On an upright 17 mm shaft, a gear wheel has to stand 6.4 mm above the top face of a 6003 bearing. This part fills that gap and turns with both.

It may touch only the bearing's inner ring, which is 22.8 mm across at its shoulder; the outer ring begins at 23.2 mm. The fixed housing around it has a 29 mm mouth. A circlip above the wheel closes the stack with 0.15 mm of play. The load is axial and small: when the machine is lifted, a 3.25 kg disc hangs on the shaft, say 100 N with a jolt. Torque goes through a key elsewhere. Grease reaches it, water doesn't. Yearly need: 80.

The outside diameter is what matters here, because a ring that is too wide would rub on the bearing's standing outer ring. At 22 mm it stays 0.6 mm inside that ring and 3.5 mm clear of the housing's mouth.

The bore is 17.2 mm, which drops over the 17 mm shaft without a press. That leaves a wall of 2.4 mm, plenty for 100 N. The length is the gap itself, 6.4 mm. All four edges have 0.3 mm chamfers.

It carries no torque, so 6061-T6 will do. It is turned from tube of 25 x 15 mm and parted off.

CAD program (FreeCAD, mm):

```python
"""Wheel spacer."""

import FreeCAD as App
import Part
from FreeCAD import Vector

BRISTLE_L = 68
RING_T = 12
SPOKE_T = 4
HUB_H = 22
RING_TOP = BRISTLE_L + RING_T
HUB_Z = RING_TOP + SPOKE_T
BODY_Z = 160  # underside of the deck
SHEET_T = 2
GASKET_GAP = 0.4
MAIN_BEARING = (17, 22.8, 35, 10)  # 6003-2RS: bore, over the inner ring, outside, width
BEARING_SPAN = 41
NECK_FLANGE_T = 6
CASE_FLOOR = 10
NECK_Z = HUB_Z + HUB_H + 2
LOWER_BEARING_Z = NECK_Z + 14
UPPER_BEARING_Z = LOWER_BEARING_Z + BEARING_SPAN
CASE_Z = BODY_Z + SHEET_T + GASKET_GAP
FLOOR_Z = CASE_Z + CASE_FLOOR
OUTPUT_Z = FLOOR_Z + NECK_FLANGE_T + 1


WHEEL_SPACER = (MAIN_BEARING[0] + 0.2, 22, OUTPUT_Z - UPPER_BEARING_Z - MAIN_BEARING[3])


def sleeve(bore, outside, length, edge=0.3):
    ring = Part.makeCylinder(outside / 2, length).cut(Part.makeCylinder(bore / 2, length))
    rims = [e for e in ring.Edges if isinstance(e.Curve, Part.Circle)]
    return ring.makeChamfer(edge, rims)


result = sleeve(*WHEEL_SPACER)
Part.show(result)
```
